The satellite receiver of a drone, which also holds a compass, needs a clear view of the sky and distance from the power leads. This part carries it behind the canopy.

Datum: top of the frame plate, at the front screw hole.
- Three M3 screws come up through the 3 mm plate: one at the datum, two 12 mm behind it and 9 mm to each side.
- The plate is 44 mm wide here and ends 18 mm behind the datum. The canopy's rim ends 6.5 mm ahead of it.
- Receiver: 54 mm disc, 13 mm high, 33 g, stuck on with an 18 mm square of foam tape. Its centre is 3 mm behind the datum.
- The canopy roof is 65 mm above the plate; the receiver must sit higher.
- A 2.8 mm lead leaves the receiver's underside 17 mm to the left of its centre.
- Outdoors, with rotor vibration. 40 a year.

The receiver has to clear a roof 65 mm above the plate, so the table is at 69 mm. A 33 g load needs little strength, but it stands on a tall support in constant vibration. I use a hollow fin, wide at the foot (28 mm) and narrower at the top (16 mm), and open at the front.

It is sintered in nylon, lying on its side. The layers then run up the fin, and bending does not pull them apart.

The foot is 28 x 21.5 mm and 6 mm thick, which fits between the canopy and the plate's end. It has holes for three melted-in M3 inserts, since threads cut in nylon would wear when the mast is taken off.

The table is 39 mm across at its rim and 33 mm on top, enough for the tape. A 4 mm notch in its edge lets the receiver's lead drop straight down.

The part in CadQuery (millimetres):

```python
"""Mast. A hollow fin, open at the front, with a foot and the table for the satellite receiver.

x points to the aircraft's left, y aft and z up. The datum, on the plate's top at the front screw hole, is at (0, 174, 94).
"""

import math
import cadquery as cq

ARM_Z = 80
INSERT_D = 4
INSERT_L = 5
PLATE_T = 3
TAIL_Y = 192
CLAMP_H = 11
DECK_Z = ARM_Z + CLAMP_H + PLATE_T
RIM_H = 6
RIM_Z = DECK_Z + RIM_H
RIM_END = 167.5
MAST_Y, MAST_TOP, MAST_TABLE, MAST_BOLTS = 177, 163, 39, ((-9, 186), (9, 186), (0, 174))  # axis, top, table's diameter, and the screws of the foot
MAST_FIN, MAST_NECK = ((RIM_Z, 14, -7.5), (MAST_TOP - 8, 8, -6)), 33  # a section is (z, half width of its front, y of that from MAST_Y)
GNSS_LEAD_X = 17


def outline(points, z):
    """A closed outline through (x, y) or (x, y, corner radius), at height z."""
    corners = []
    for k, p in enumerate(points):
        here, radius = cq.Vector(*p[:2]), p[2] if len(p) > 2 else 0
        a, b = ((cq.Vector(*points[j % len(points)][:2]) - here).normalized() for j in (k - 1, k + 1))
        half = a.getAngle(b) / 2
        run = radius / math.tan(half)
        corners.append((here + a * run, here + (a + b).normalized() * (radius / math.sin(half) - radius),
                        here + b * run) if radius else (here,))
    edges = []
    for corner, following in zip(corners, corners[1:] + corners[:1]):
        if len(corner) == 3:
            edges.append(cq.Edge.makeThreePointArc(*corner))
        edges.append(cq.Edge.makeLine(corner[-1], following[0]))
    face = cq.Face.makeFromWires(cq.Wire.assembleEdges(edges))
    return face.moved(cq.Location((0, 0, z))).outerWire()


def both_sides(half):
    """The points of one side, followed by their mirror images."""
    return [*half, *((-p[0], *p[1:]) for p in reversed(half))]


def ruled_loft(sections):
    return cq.Workplane(obj=cq.Solid.makeLoft(sections, True))


foot_y0, foot_y1 = RIM_END + 2, TAIL_Y - 1
foot = (
    cq.Workplane("XY", origin=(0, (foot_y0 + foot_y1) / 2, DECK_Z))
    .rect(28, foot_y1 - foot_y0)
    .extrude(RIM_H)
    .edges("|Z")
    .fillet(4)
)

fin = ruled_loft([outline(both_sides([(x, MAST_Y + front, 1), (4, MAST_Y + 6, 1)]), z) for z, x, front in MAST_FIN])

hollow = ruled_loft([
    outline(both_sides([(x - 3, MAST_Y + front - 1), (x - 3.5, MAST_Y + front + 1), (1.5, MAST_Y + 3)]), z + inset)
    for (z, x, front), inset in zip(MAST_FIN, (4, -3))
])

rim, neck = MAST_TABLE / 2, MAST_NECK / 2
table = (
    cq.Workplane("XZ", origin=(0, MAST_Y, MAST_TOP))
    .polyline([(0, -9), (rim - 7, -9), (rim, -6.5), (rim, -5), (neck, -4), (neck, 0), (0, 0)])
    .close()
    .revolve(360, (0, 0), (0, 1))
)

inserts = (
    cq.Workplane("XY", origin=(0, 0, DECK_Z))
    .pushPoints(MAST_BOLTS)
    .circle(INSERT_D / 2)
    .extrude(INSERT_L + 1.5)
)

lead_x0 = GNSS_LEAD_X - 2
lead_slot = (
    cq.Workplane("XY", origin=(lead_x0, MAST_Y, MAST_TOP - 10))
    .box(MAST_TABLE - lead_x0, 4, 10, centered=(False, True, False))
)

mast = foot.union(fin).cut(hollow).union(table).cut(inserts).cut(lead_slot)

result = mast
```
